We need the grip of a handheld laser welding head. Beam, water, argon and wires run through it. Positions are in mm: down from the top joint, then (right, back) from the beam axis.

Head block, at 0: M2.5 threads at (±6.8, ±6.8), 2.5 dowels at (±10, 0), 3 mm ports at (±10, −15.5) for water and (0, −15.5) for argon, with their O-rings sunk in the block, and a 14.5 beam hole at (0, 0).

A 24 collimator tube enters from below, from 67.5 up to 21, with lock grooves at 36 and 58.

Three M6 hose fittings, 10 apart, sit 77.3 down and 22.3 forward, pointing 20° forward. A hook lug screws on beside them.

On the left, a cover with M2 screws, hollowed 2.6 deep, closes over the wires and squeezes a 6.6 thick cable sleeve. Two trigger screws enter the front 7.2 down, at ±5; the button stands 12.5 proud.

The hand allows 50 across. The water passages must hold 10 bar. The nozzle's 30 N acts 29 from the joint. Make 1,500 yearly.

A 24 mm collimator, three passages and a cable have to fit in a hand that allows 50 mm. The grip is 33 mm wide and 35.5 mm deep, or about 48 mm with the button. It is milled from 6061-T6 billet, deep-drilled and anodised, so the passages lie in solid metal without loose hoses.

They run side by side in the front wall, with 2 mm between the argon and the collimator bore. At the bottom they bend 20° into a foot with the M6 ports. The trigger screws pass between them, 2.5 mm clear.

The bore stops 6 mm below the joint, and that web takes the four screws from inside. The nozzle's push makes 30 N × 29 mm = 0.9 N m, or 0.9/(2 × 0.022) = 20 N on each front screw.

The wire duct is 2.5 mm deep, and 3.5 mm under the cable sleeve, where 1 mm of wall remains. Three M3 set screws lock the collimator. The back edges are rounded to 10 mm for the palm.

The model, in CadQuery:

```python
"""Grip. x runs down and is 34 at the top joint; y runs right and z back from the beam axis."""

from math import cos, radians, sin, tan
import cadquery as cq

WIDTH = 33
EDGE_R = 4
SIDE = WIDTH / 2
GRIP_U = 34
GRIP_END = 101.5
GRIP_FRONT = -20
GRIP_BACK = 15.5
BACK_R = 10
PORT_U, PORT_V, PORT_ANGLE, FOOT_HALF, FOOT_BACK = 111.3, -22.3, 20, 5.3, -14.8
BEAM_D = 14.5
COLLIMATOR_D = 24
WEB_T = 6
LINE_D = 3
LINE_YS = (-10, 0, 10)
LINE_V = -15.5
DUCT_SINK = 2.5
DUCT_FRONT = -12
DUCT_NARROW = -8.3
DUCT_FLOOR = DUCT_SINK - SIDE
GRIP_AT = [(y, v) for y in (-6.8, 6.8) for v in (-6.8, 6.8)]
DOWEL_AT = [(-10, 0), (10, 0)]
SIDE_SET_US = (70, 92)
BACK_SET_U = 92
LEAD_IN = 0.6
COVER_END = 91.5
CABLE_BACK = -0.5
CABLE_SINK = 3.5
CABLE_U = 82
TRIGGER_U = 30
TRIGGER_AT = [(x, y) for x in (-14.3, 11.2) for y in (-5, 5)]
LUG_AT = [(-3, -5), (-3, 5)]
X, Y, Z = cq.Vector(1, 0, 0), cq.Vector(0, 1, 0), cq.Vector(0, 0, 1)
TILT = radians(PORT_ANGLE)
OUT_OF_PORT = cq.Vector(cos(TILT), 0, -sin(TILT))
PORT = cq.Plane(cq.Vector(PORT_U, 0, PORT_V), OUT_OF_PORT, cq.Vector(sin(TILT), 0, cos(TILT)))
PITCH = {2: 0.4, 3: 0.5, 6: 1}


def spot(x=0, y=0, z=0):
    """A point given in the port's slanted frame."""
    return PORT.toWorldCoords((x, y, z))


def side_view(x, z, radius=0):
    """A corner given in a slanted frame, as seen from the side."""
    p = spot(x, 0, z)
    return p.x, p.z, radius


def foot_meets(offset, v, radius=0):
    """The corner where the foot's front or back face reaches the level v."""
    p = spot(z=offset)
    return p.x - (v - p.z) / tan(TILT), v, radius


def across(x, places):
    return [(x, y, z) for y, z in places]


def box(a0, a1, b0, b1, radius=0):
    return [(a0, b0, radius), (a1, b0, radius), (a1, b1, radius), (a0, b1, radius)]


def pad(corners, start, end):
    """Extrudes side view corners (a, b, radius) from start to end, towards -y."""
    points = [(a, b) for a, b, _ in corners]
    sketch = cq.Sketch().polygon(points + points[:1])
    for a, b, radius in corners:
        if radius:
            sketch = sketch.reset().vertices(cq.selectors.NearestToPointSelector((a, b, 0))).fillet(radius)
    return cq.Workplane("XZ").workplane(offset=start).placeSketch(sketch.reset()).extrude(end - start)


def pilot(d, depth, kind):
    """Diameter and depth of the drill that goes before a tap or reamer."""
    if "tap" in kind:
        return d - PITCH[d], depth + 1.8 * PITCH[d]
    if kind == "ream":
        return round(d - 0.2, 1), depth + 0.6
    return d, depth


def drill(spots, way, d, depth, kind="drill"):
    """The holes to cut at the spots; kind is drill, bore, ream, tap or flat tap."""
    core, deep = pilot(d, depth, kind)
    point = 0 if kind in ("flat tap", "bore") else core / 2 * tan(radians(20))
    steps = [(0, 0), (0, d / 2), (depth, d / 2)]
    if core < d:
        steps += [(depth, core / 2), (deep, core / 2)]
    steps.append((deep + point, 0))
    normal = Z if way.y else Y
    return cq.Compound.makeCompound([
        cq.Workplane(cq.Plane(cq.Vector(p), way, normal))
        .polyline(steps).close().revolve(360, (0, 0, 0), (1, 0, 0)).val()
        for p in spots])


GRIP_LINES = [(y, LINE_V) for y in LINE_YS]
COVER_AT_GRIP, COVER_AT_BORE = [(38, -11), (76.5, -11)], [(57, 2), (89, 2)]
PORT_BEND_U = foot_meets(0, LINE_V)[0]
GRIP_SIDE = [
    (GRIP_U, GRIP_BACK, 0), (GRIP_U, GRIP_FRONT, 0), foot_meets(-FOOT_HALF, GRIP_FRONT, 60), side_view(0, -FOOT_HALF),
    side_view(0, FOOT_HALF), foot_meets(FOOT_HALF, FOOT_BACK), (GRIP_END, FOOT_BACK, 0), (GRIP_END, GRIP_BACK, 0)]
DUCT_SIDE = [
    (GRIP_U + 2, DUCT_NARROW, 2), (40, DUCT_NARROW, 2), (44, DUCT_FRONT, 2), (70, DUCT_FRONT, 2),
    (74, DUCT_NARROW, 2), (79, DUCT_NARROW, 1), (80, DUCT_FRONT, 1.6)]
RUN_OUT_FRONT, RUN_OUT_BACK = -13.5, -1.5
GRIP_DUCT = [
    (GRIP_U - 4, CABLE_BACK, 1.6), (GRIP_U - 4, DUCT_FRONT - 2, 1.6), *DUCT_SIDE, (COVER_END, DUCT_FRONT, 2), (GRIP_END - 2, RUN_OUT_FRONT, 2),
    (GRIP_END + 4, RUN_OUT_FRONT, 1.6), (GRIP_END + 4, RUN_OUT_BACK, 1.6), (GRIP_END - 1.7, RUN_OUT_BACK, 1), (GRIP_END - 1.7, 4.5, 2.1),
    (COVER_END + 0.5, 4.5, 2.1), (COVER_END + 0.5, CABLE_BACK, 0)]
CABLE_BED = box(CABLE_U - 2, GRIP_END - 2, DUCT_FRONT, CABLE_BACK, 1.6)
COLLIMATOR_BORE = drill([(GRIP_END, 0, 0)], -X, COLLIMATOR_D, GRIP_END - GRIP_U - WEB_T, "bore")
GRIP_TOP_HOLES = {
    "beam": drill([(GRIP_U, 0, 0)], X, BEAM_D, WEB_T + 1),
    "grip screws": drill(across(GRIP_U, GRIP_AT), X, 2.7, WEB_T + 0.5),
    "dowels": drill(across(GRIP_U, DOWEL_AT), X, 2.53, WEB_T + 0.5, "ream")}
GRIP_NEAR_HOLES = {
    "cover screws": drill([(u, -SIDE, v) for u, v in COVER_AT_GRIP], Y, 2, 5.8, "tap"),
    "short cover screws": drill([(u, -SIDE, v) for u, v in COVER_AT_BORE], Y, 2, 3.1, "flat tap")}  # blind over the collimator
GRIP_FAR_HOLES = {"collimator screws": drill([(u, SIDE, 0) for u in SIDE_SET_US], -Y, 3, 5.7, "tap")}
GRIP_DEEP_HOLES = {"water and gas": drill(across(GRIP_U, GRIP_LINES), X, LINE_D, PORT_BEND_U - GRIP_U + 0.5)}
GRIP_PORT_HOLES = {
    "hose fittings": drill([spot(y=y) for y in LINE_YS], -OUT_OF_PORT, 6, 6.5, "tap"),
    "water and gas": drill([spot(y=y) for y in LINE_YS], -OUT_OF_PORT, LINE_D, (PORT_U - PORT_BEND_U) / OUT_OF_PORT.x + 0.5)}
GRIP_JIG_HOLES = {
    "collimator screw": drill([(BACK_SET_U, 0, GRIP_BACK)], -Z, 3, 4.7, "tap"),
    "trigger screws": drill([(TRIGGER_U + x, y, GRIP_FRONT) for x, y in TRIGGER_AT[2:]], Z, 2, 4.6, "tap"),
    "lug screws": drill([spot(x, y, -FOOT_HALF) for x, y in LUG_AT], PORT.zDir, 2, 4.8, "tap")}


def on_front_side(edge):
    """Whether an edge runs along the front of either side, short of the port."""
    c = edge.Center()
    return abs(abs(c.y) - SIDE) < 0.01 and c.z < GRIP_FRONT + 0.01 and c.x < PORT_U - 3


grip = pad(GRIP_SIDE, -SIDE, SIDE)
grip = grip.edges("|X and >Z").fillet(BACK_R)
grip = grip.edges().filter(on_front_side).fillet(EDGE_R)
grip = (
    grip.cut(pad(GRIP_DUCT, -DUCT_FLOOR, SIDE))
    .cut(pad(CABLE_BED, SIDE - CABLE_SINK, -DUCT_FLOOR))
    .cut(COLLIMATOR_BORE)
)
grip = grip.edges(cq.selectors.NearestToPointSelector((GRIP_END, 0, 0))).chamfer(LEAD_IN)
for holes in (GRIP_TOP_HOLES, GRIP_NEAR_HOLES, GRIP_FAR_HOLES, GRIP_DEEP_HOLES, GRIP_PORT_HOLES, GRIP_JIG_HOLES):
    for group in holes.values():
        grip = grip.cut(group)

result = grip
```
